A camera arm swings on flanged plain bushes pressed into its sheet-metal links, and each of these pivots holds one bush to an aluminium housing. From the housing's face, the bush is 6 mm in bore and 4 long including a 12 mm flange on the housing side; its body is 8 outside. The housing has an M4 thread 9 deep. The bush needs about 0.7 mm of end room, because the folded link varies in width. A carrying handle swings past 8.5 mm from the face. The camera head loads each pivot with up to about 70 N across its axis, or 150 N in a knock. It works in sewage and is undone with ordinary hand tools. The crawler needs 1,800 a year.

A free-swinging joint that is also screwed up tight calls for a shoulder screw: the shoulder seats on the housing, and the bush keeps its play. It is turned from 303 stainless, which machines well and stands the wet.

The shoulder is 5.95 across in the 6 mm bush and 4.7 long, the bush's 4 plus 0.7 of end room. The head is 11 across, so it keeps the 8 mm bush body from coming off, and 3 high. It ends 7.7 from the housing, 0.8 clear of the handle. A slot 1.6 wide and 1.5 deep takes a plain screwdriver.

The M4 end is 8 long, with a 3 mm neck under the shoulder so that the shoulder seats fully. Without help from the seated shoulder, a knock of 150 N at mid-bush would bend that neck most at its foot, 1.3 below the housing's face: 150 × (2.35 + 1.3) / 2.65 = 207 MPa, about where annealed 303 yields. So the shoulder must stay seated. That takes a clamping force of 150 × 2.35 / 1.08 = 326 N, where 1.08 mm is the section modulus of the ring-shaped seat, 4 to 5.95 across, over its area. Tightening to 0.5 N m gives about 0.5 / (0.2 × 0.004) = 625 N. Medium-strength threadlocker keeps the screw tight as the arm swings, and a screwdriver still undoes it.

The model, in build123d:

```python
"""Pivot screw."""

from build123d import *

LEAD_IN = 0.5
BUSH = (6, 8, 4)
PIVOT_PLAY = 0.35  # on each side of the bushes; the folded channel is up to 0.5 wider or narrower than drawn
PIVOT_HEAD, PIVOT_SLOT, PIVOT_THREAD = (11, 3), (1.6, 1.5), (4, 8)
bushes = 1

(d, length), shoulder, r = PIVOT_THREAD, bushes * BUSH[2] + 2 * PIVOT_PLAY, BUSH[0] / 2 - 0.025
head, top = PIVOT_HEAD[0] / 2, shoulder + PIVOT_HEAD[1]
with BuildPart() as screw:
    with BuildSketch(Plane.XZ):
        Polygon((0, -length), (d / 2 - LEAD_IN, -length), (d / 2, LEAD_IN - length), (d / 2, -1.3), (d / 2 - LEAD_IN, -1.3), (d / 2 - LEAD_IN, 0), (r, 0),
                (r, shoulder), (head, shoulder), (head, top - LEAD_IN), (head - LEAD_IN, top), (0, top), align=None)
    revolve(axis=Axis.Z)
    with Locations((0, 0, top)):
        Box(2 * PIVOT_HEAD[0], PIVOT_SLOT[0], 2 * PIVOT_SLOT[1], mode=Mode.SUBTRACT)

result = screw.part
```
